- Two of these hold a long measuring bar under the frame of a track inspection robot, at a fixed height and in line.
- Above: the flat underside of a 60 mm wide aluminium tube. Below: the top of a 20 mm square steel tube, parallel to it and 16 mm lower.
- Both tubes have a hole for a vertical 5 mm bolt, which is the datum. A reamed 5 mm dowel hole lies 11 mm from it along the bar.
- The dowel is 24 mm long. It must locate both tubes: 5 mm of wall above and 3 mm below.
- Estimated load: 100 N up or down from the overhanging bar, and 60 N along it from the measuring spring.
- The two supports are 160 mm apart.
- Used outdoors. 60 a year.

This is a spacer that must also keep its place, so a solid block does it: 6061-T6 bar, 20 × 16 mm, sawn to 36 mm, tumbled and anodised.

The 16 mm side fills the gap between the tubes, and the 20 mm side matches the lower one. The bolt passes a 5.5 mm hole in the middle, so it only clamps.

The dowel's reamed hole, 11 mm away, takes the 60 N along the bar and stops the block from turning. With 16 mm of block, the 24 mm dowel just fills both tube walls. At 36 mm long, the block leaves 4.5 mm of metal between the dowel hole and its end.

Even 100 N on this face is well under 1 MPa, so the length follows from the holes.

CAD program (CadQuery, mm):

```python
"""Gauge pad.

z runs along the bar from the end by the dowel, y is up from mid-height; the bolt's hole is at z = 18.
"""

import cadquery as cq

CLEARANCE = {3: 3.4, 4: 4.5, 5: 5.5, 6: 6.6, 8: 9}
BAR = 20
RAIL = 40
ARM_H = 40
DOWEL_D = 5
CASTOR_H = 48
STAND_TOP = CASTOR_H + RAIL
STAND_POST_H = 130
SADDLE_T = 10
BEAM_Z = STAND_TOP + STAND_POST_H + SADDLE_T  # top of the aluminium tube, from the floor
GAUGE_Z = 162
GAUGE_DOWEL = -11  # from each bolt
GAUGE_PAD_H = BEAM_Z - ARM_H - GAUGE_Z - BAR / 2
GAUGE_PAD_L = 36

result = (
    cq.Workplane("XY")
    .box(BAR, GAUGE_PAD_H, GAUGE_PAD_L, centered=(True, True, False))
    .copyWorkplane(cq.Workplane("XZ", origin=(0, -GAUGE_PAD_H / 2, 0)))
    .moveTo(0, GAUGE_PAD_L / 2)
    .hole(CLEARANCE[5])
    .moveTo(0, GAUGE_PAD_L / 2 + GAUGE_DOWEL)
    .hole(DOWEL_D)
)
```
